A racing quadcopter needs a replaceable arm that carries one motor. Origin at the craft's centre, x along the arm.

- Clamped above and below as far as x = 26.5 by two M3 bolts at (9.2, 0.1) and (21.5, 1.9). At neighbouring corners the y values change sign. One part should fit all four corners.
- Neighbouring roots meet it on planes through the origin, at -39.9 and +50.1 degrees to x.
- Motor axis at x = 104.9. Four M3 screws on diagonals at 45 degrees: seen from above, the pair at +45 degrees is 16 mm apart and the other 19 mm, at every corner.
- The motor's shaft and its 7 mm clip reach 1.8 mm below the mounting face.
- Three 1.7 mm wires lie side by side on top, 5.2 mm wide. A 2.5 mm cable tie round the arm at x = 31.5 holds them.
- Thrust 10 N upward; about 45 g at the tip; first bending mode above 100 Hz.
- Crashes are frequent. Low mass matters.
- 8,000 a year.

Turning the arm over changes the sign of y, so a flat part with no top or bottom fits every corner. The motor holes become 3.2 mm slots that take both screw spacings.

Stiffness sets the section. A 9.5 x 5 mm shank in 7075-T6, with I about 52 mm⁴ along its slots, gives 3EI/L³ = 23 N/mm over 78.4 mm. With 45 g that is about 114 Hz. Stress at the first slot is 10 x 67.9/22.9 = 30 MPa, against about 500, so a hard crash bends the arm at roughly 170 N.

Two slots, 4 and 5 mm wide, lighten the shank. Both are narrower than the row of wires. They cost stiffness in twist.

Under the motor, a cross-shaped window passes between the screws and clears the clip by 1.4 mm. The mitred root stops 0.1 mm short of each plane. The arm is routed from plate in one set-up, then anodised.

The part in CadQuery (millimetres):

```python
"""Arm. Along x from the middle of the craft; the mitred root stops just short of both neighbours."""

import math
import cadquery as cq

MOTOR_X, MOTOR_Y = 80.5, 67.3  # a wide X
ARM_ANGLE = math.degrees(math.atan2(MOTOR_Y, MOTOR_X))
ARM_REACH = math.hypot(MOTOR_X, MOTOR_Y)
STACK = 30.5  # standard board pattern, M3
M3_CLEAR = 3.2
ARM_T, ARM_W = 5, 9.5
ROOT_BOLT = (7, 6)  # inner bolt of each arm
ROOT_GAP = 0.1  # half the gap between the mitred arm roots
ROOT_WIDE = 6.5  # the root's edge beside the stack bolt, from the arm's axis
PAD_EDGE = [(-22, ARM_W / 2, 25), (-12.4, 6.6, 3), (-10.4, 11, 3), (-3.6, 11, 5), (0, 9.8, 3), (3.6, 11, 5), (9, 11, 4), (12.8, 6.4, 8), (25, 0, 2.6)]  # from the motor's axis
TIP_HOLE, TIP_HOLE_AT = 3, 13
PAD_WINDOW = [(-12, 2.75, 2), (-2.75, 2.75, 2.5), (-2.75, 8, 2), (2.75, 8, 2), (2.75, 2.75, 2.5), (10, 2.75, 2)]  # a cross between the motor's feet, which clears the shaft's clip
SHANK_SLOTS = [(35, 58, 4), (60, 90.5, 5)]  # from, to, width: they lighten the arm under its wires, which lie on the webs
ROOT_WINDOW = (15.3, 0.9, 5.5, 7.5, 2)  # x, y, length, width, corner radius: between the bolts, under the clamp plate
MOUNT = (16, 19)  # standard cross of four M3
TIE_AT = 31.5


def outline(corners):
    """A closed wire through (x, y, radius) corners."""
    points = [cq.Vector(x, y) for x, y, _ in corners]
    arcs = []
    for i, (_, _, r) in enumerate(corners):
        p = points[i]
        back = (points[i - 1] - p).normalized()
        ahead = (points[(i + 1) % len(points)] - p).normalized()
        half = back.getAngle(ahead) / 2
        setback = r / math.tan(half)
        middle = p + (back + ahead).normalized() * (r / math.sin(half) - r)
        arcs.append((p + back * setback, middle, p + ahead * setback))

    last = arcs[-1][2]
    wire = cq.Workplane("XY").moveTo(last.x, last.y)
    for start, middle, end in arcs:
        wire = wire.lineTo(start.x, start.y).threePointArc((middle.x, middle.y), (end.x, end.y))
    return wire.close()


def both_ends(half):
    return [*half, *((x, -y, r) for x, y, r in half[::-1] if y)]


def turned(points, angle):
    c, s = math.cos(math.radians(angle)), math.sin(math.radians(angle))
    return [(x * c - y * s, x * s + y * c, *more) for x, y, *more in points]


a = math.radians(ARM_ANGLE)
root = turned([(ROOT_GAP, (ROOT_WIDE + ROOT_GAP * math.sin(a)) / math.cos(a), 1), (ROOT_GAP, ROOT_GAP, 1), ((ARM_W / 2 + ROOT_GAP * math.cos(a)) / math.sin(a), ROOT_GAP, 1)], -ARM_ANGLE)
pad = [(ARM_REACH + u, -v, r) for u, v, r in both_ends(PAD_EDGE)]
arm = outline([*root, *pad, (TIE_AT - 2.5, ARM_W / 2, 3), (TIE_AT - 6.5, ROOT_WIDE, 3)]).extrude(ARM_T)
arm = (
    arm.pushPoints(turned([ROOT_BOLT, (STACK / 2, STACK / 2)], -ARM_ANGLE))
    .circle(M3_CLEAR / 2)
    .cutBlind(ARM_T)
)

x, y, length, width, radius = ROOT_WINDOW
root_window = cq.Sketch().rect(length, width).vertices().fillet(radius).reset()
arm = arm.pushPoints([(x, y)]).placeSketch(root_window).cutBlind(ARM_T)

for start, end, width in SHANK_SLOTS:
    arm = arm.pushPoints([((start + end) / 2, 0)]).slot2D(end - start, width).cutBlind(ARM_T)

arm = arm.cut(outline(both_ends(PAD_WINDOW)).extrude(ARM_T).translate((ARM_REACH, 0, 0)))
arm = (
    arm.center(ARM_REACH, 0)
    .polarArray(sum(MOUNT) / 4, 45, 360, 4)  # takes both motor patterns, either way up
    .slot2D((MOUNT[1] - MOUNT[0]) / 2 + M3_CLEAR, M3_CLEAR)
    .cutBlind(ARM_T)
    .pushPoints([(TIP_HOLE_AT, 0)])
    .circle(TIP_HOLE / 2)
    .cutBlind(ARM_T)
)

result = arm
```
